Design the piece that turns a screw's motion into the swing of a grinder's upper table, from -3 to +7 degrees about a pivot 890 mm away. The steel M16 screw lies level, 17 mm above the flat top of the lower table, and moves the piece about 156 mm in a straight line; over it the upper table has a channel 50 mm wide with its roof 26 mm above the lower table, and in that roof a slot 20 mm wide, with 10 mm of travel along the line to the pivot, that reaches up to 36 mm. It is moved by hand, must not turn with the screw, sees oil and a little coolant, and is needed 200 times a year.

Since the nut travels straight while the table swings on an arc, the two can only meet in a slot. The nut therefore carries a round boss that can both turn and slide there. The boss is 19.96 mm in diameter for the 20 mm slot and rises to 35 mm, so 9 mm of it engages and 1 mm stays free above.

The body is a block of 28 x 30 mm. Its flat sole rests on the lower table, which stops it from turning with the screw. It is 25.5 mm high and so clears the channel's roof by 0.5 mm, and its width leaves the channel room to swing round it.

The M16 thread runs through the full 30 mm, 17 mm above the sole. I mill the nut from CuSn12 bar, then drill and tap it: bronze slides well on the steel screw and on the iron table. The upright corners are rounded by 3 mm.

CAD program (CadQuery, mm):

```python
"""Adjuster nut."""

import cadquery as cq

RUN = 0.04
ADJUSTER_Z = 17

nut = (
    cq.Workplane("XY")
    .box(28, 30, ADJUSTER_Z + 8.5, centered=(True, True, False))
    .edges("|Z")
    .fillet(3)
)
boss = cq.Workplane("XY").circle((20 - RUN) / 2).extrude(35)
bore = (
    cq.Workplane("XZ")
    .center(0, ADJUSTER_Z)
    .circle(16 / 2)
    .extrude(15, both=True)
)

result = nut.union(boss).cut(bore)
```
